This cross wall stiffens the shallow body of a four-wheeled rover, between the battery and the computer bay. It also carries the rear edge of the payload mount. One is needed a year.

Sizes are from the wall's middle, x to the right:

- It fits between side walls 567.3 mm apart, and between a floor and a deck 76 mm apart.
- M3 screws come up through the floor at x = ±52 and ±156.
- From above come M3 deck screws at x = ±190 and M4 payload screws at x = ±95. All edge screws need 10 mm of thread.
- Two M4 screws enter each end, 12 mm above and below the middle, and need 15 mm of thread.
- The payload presses down with 70 N. At each end a suspension stop knocks up or down with 1.5 kN, shared with the side wall.
- Leads cross at x = -240 to -170, at 120 to 140, and at about 200.
- Weight matters.

The screws enter the edges, so the edge sets the thickness: 6.35 mm plate leaves 1.2 mm on each side of an M4 thread. Laser-cut 6061-T6 suits a single flat piece; the threads are then drilled and tapped in a jig.

Five windows of 92 × 55 mm pass the leads and take out about 0.43 kg. Their 104 mm pitch leaves 12 mm posts at x = ±52 and ±156, exactly where the floor's screws rise.

The windows sit 4.5 mm below the middle. That makes the upper strip 15 mm deep, so a payload thread, drilled 12.1 mm, stops 2.9 mm short of the window under it. The lower strip needs only 6 mm, because its threads run up into the posts. Nearly 30 mm of solid plate at each end holds the 15 mm threads that take the stop's knocks.

The part in build123d (millimetres):

```python
"""Front bulkhead, lying on its front face: x to the right, y up the wall from its middle."""

import math
from build123d import *

THICK = 6.35
PLASTIC = 3
PITCH = {3: 0.5, 4: 0.7, 5: 0.8, 6: 1, 8: 1.25, 10: 1.5}
WHEEL_R, AXLE_Y, PIVOT_Z, LEG_ANGLE = 140, 334, 302, 41
KNEE_Y = AXLE_Y - (PIVOT_Z - WHEEL_R) / math.tan(math.radians(LEG_ANGLE))
ROCKER_DROP = 15
ROCKER_LIFT = 16.8
PIVOT_BOLT_R = 33
STOP_D = 18
BUFFER_H = 6
CHANNEL_W = 75
CHANNEL_WALL = 6
CHANNEL_PITCH = (36, 22)
STOP_DOWN, STOP_UP = (math.sin(math.radians(angle)) for angle in (ROCKER_DROP, ROCKER_LIFT))
STOP_R = (CHANNEL_W - 2 * (CHANNEL_WALL + BUFFER_H) - STOP_D) / (STOP_DOWN + STOP_UP)
CHANNEL_Z = PIVOT_Z + STOP_R * (STOP_UP - STOP_DOWN) / 2
SIDE, NOSE, TAIL, CORNER, BELLY, WALL_H = 290, 290, -318, 75, 270, 76
TOP, MID_Z, MID_Y = BELLY + WALL_H, BELLY + WALL_H / 2, (NOSE + TAIL) / 2
DECK = TOP + PLASTIC
MITRE = THICK * math.tan(math.radians(22.5))
WING_HOLE = 20
WING_PITCH = 20
BULKHEADS_Y, BULKHEAD_PITCH = (88, -185), 24
BULKHEAD_WINDOW = (92, 55, 10)
WINDOW_PITCH = 104
WINDOW_DROP = 4.5
EDGE_X, EDGE_NOSE, EDGE_TAIL = SIDE - THICK / 2, NOSE - THICK / 2, TAIL + THICK / 2
ARM_SCREW_X = 95
GUIDE_X = 87
GUIDE_PITCH = 44
POST_X = 121
CLAMP_GAP = 0.8
EAR_T = 9
BRACE_T = 14
DOME_SCREW_X = 90
OUTER_STAY_X, REAR_STAY_X = 230, 152


def polar(r, angle):
    return r * math.cos(math.radians(angle)), r * math.sin(math.radians(angle))


def circle_of(r, count, start=0):
    return [polar(r, start + k * 360 / count) for k in range(count)]


def corners_of(w, h):
    return [(x * w / 2, y * h / 2) for x in (-1, 1) for y in (-1, 1)]


def outline(points, radius=0, plane=Plane.XY):
    with BuildSketch(plane, mode=Mode.PRIVATE) as shape:
        Polygon(*points, align=None)
        if radius:
            fillet(shape.vertices(), radius)
    return shape.sketch


def slab(w, h, radius=0, at=(0, 0), plane=Plane.XY):
    return outline([(at[0] + x * w / 2, at[1] + y * h / 2) for x, y in ((-1, -1), (1, -1), (1, 1), (-1, 1))], radius, plane)


def rod(at, way, d, length, mode=Mode.ADD):
    with Locations(Plane(origin=at, z_dir=way).location):
        Cylinder(d / 2, length, align=(Align.CENTER, Align.CENTER, Align.MIN), mode=mode)


def bore(at, way, d, depth):
    rod(at, way, d, depth, Mode.SUBTRACT)


def holes(points, d):
    with Locations(*points):
        Cylinder(d / 2, 400, mode=Mode.SUBTRACT)


def tapped(at, way, d, depth):
    """A blind thread, drilled three pitches deeper."""
    bore(at, way, d, depth)
    bore(at, way, d - PITCH[d], depth + 3 * PITCH[d])


FORE = (0, 1, 0)
AFT = (0, -1, 0)
CHANNEL_SCREWS = corners_of(*CHANNEL_PITCH)
PIVOT_BOLTS = circle_of(PIVOT_BOLT_R, 4, 45)
END_LENGTH = 2 * (SIDE - CORNER - MITRE)  # inside faces, corner to corner
SIDE_LENGTH = NOSE - TAIL - 2 * (CORNER + MITRE)
BULKHEAD_LENGTH = 2 * (SIDE - THICK)
EDGE_DEPTH, END_DEPTH = 10, 15
END_SCREWS_X, SIDE_SCREWS_Y, BULKHEAD_SCREWS_X = (-160, -50, 50, 160), (-100, 15), [WINDOW_PITCH * (k + 0.5) for k in range(-2, 2)]
LID_SCREWS_Y, FRONT_DECK_Y, NOSE_DECK_X, BULKHEAD_DECK_X, TAIL_DECK_X = (-90, 0), (105, 195), (-185, 185), (-190, 190), (-45, 45)
FLOOR_SCREWS = ([(x, y) for x in END_SCREWS_X for y in (EDGE_NOSE, EDGE_TAIL)] + [(x, y) for x in (-EDGE_X, EDGE_X) for y in SIDE_SCREWS_Y + (200,)]
                + [(x, y) for x in BULKHEAD_SCREWS_X for y in BULKHEADS_Y])
SILL_SCREWS = [(x, y) for x in (-EDGE_X, EDGE_X) for y in LID_SCREWS_Y]
FRONT_DECK_SCREWS = [(x, y) for x in (-EDGE_X, EDGE_X) for y in FRONT_DECK_Y] + [(x, EDGE_NOSE) for x in NOSE_DECK_X] + [(x, BULKHEADS_Y[0]) for x in BULKHEAD_DECK_X]
REAR_DECK_SCREWS = [(x, EDGE_TAIL) for x in TAIL_DECK_X] + [(x, -232) for x in (-EDGE_X, EDGE_X)]
ARM_SCREWS = [(x, y) for x in (-ARM_SCREW_X, ARM_SCREW_X) for y in (EDGE_NOSE, BULKHEADS_Y[0])]
BRACE_X = POST_X + CLAMP_GAP + EAR_T
BRACE_SCREWS = [(s * (BRACE_X + BRACE_T / 2), BULKHEADS_Y[1]) for s in (-1, 1)]
DOME_SCREWS = [(x, BULKHEADS_Y[1]) for x in (-DOME_SCREW_X, DOME_SCREW_X)]
STAY_EYES = [(s * x, y) for s in (-1, 1) for x, y in ((OUTER_STAY_X, BULKHEADS_Y[1]), (REAR_STAY_X, EDGE_TAIL))]
TOP_M3, TOP_M4 = FRONT_DECK_SCREWS + REAR_DECK_SCREWS + DOME_SCREWS, ARM_SCREWS + BRACE_SCREWS + STAY_EYES


def edge_threads(across, value, origin=0):
    """The threads in the long edges of the wall whose middle lies at x or y = value: (place along it, height over its middle, size)."""
    k = "xy".index(across)
    rows = ((FLOOR_SCREWS, BELLY, 3), (TOP_M3, TOP, 3), (TOP_M4, TOP, 4), (SILL_SCREWS, DECK, 3))
    return [(p[1 - k] - origin, z - MID_Z, d) for points, z, d in rows for p in points if abs(p[k] - value) < 0.01]


def wing_holes(length):
    return [(s * (length / 2 - WING_HOLE), z) for s in (-1, 1) for z in (-WING_PITCH / 2, WING_PITCH / 2)]


WALL_THREADS = {
    "front": (edge_threads("y", EDGE_NOSE), [(*p, 4) for p in wing_holes(END_LENGTH)]),
    "rear": (edge_threads("y", EDGE_TAIL), [(*p, 4) for p in wing_holes(END_LENGTH) + [(x, z) for x in (-GUIDE_X, GUIDE_X) for z in (-GUIDE_PITCH / 2, GUIDE_PITCH / 2)]]),
    "side": (edge_threads("x", EDGE_X, MID_Y), [(*p, 4) for p in wing_holes(SIDE_LENGTH)]
             + [(KNEE_Y - MID_Y + y, PIVOT_Z - MID_Z + z, 6) for y, z in PIVOT_BOLTS] + [(BULKHEADS_Y[0] - MID_Y + y, CHANNEL_Z - MID_Z + z, 5) for z, y in CHANNEL_SCREWS]),
    "front bulkhead": (edge_threads("y", BULKHEADS_Y[0]), []),
    "rear bulkhead": (edge_threads("y", BULKHEADS_Y[1]), [])}


def wall_threads(name):
    edges, faces = WALL_THREADS[name]
    for x, y, d in edges:
        tapped((x, y, THICK / 2), AFT if y > 0 else FORE, d, EDGE_DEPTH)
    for x, y, d in faces:
        holes([(x, y)], d)


name = "front bulkhead"

with BuildPart() as wall:
    extrude(slab(BULKHEAD_LENGTH, WALL_H), THICK)
    for k in range(-2, 3):
        extrude(slab(*BULKHEAD_WINDOW, (WINDOW_PITCH * k, -WINDOW_DROP)), THICK, mode=Mode.SUBTRACT)
    for s in (-1, 1):
        for z in (-BULKHEAD_PITCH / 2, BULKHEAD_PITCH / 2):
            tapped((s * BULKHEAD_LENGTH / 2, z, THICK / 2), (-s, 0, 0), 4, END_DEPTH)
    wall_threads(name)

result = wall.part
```
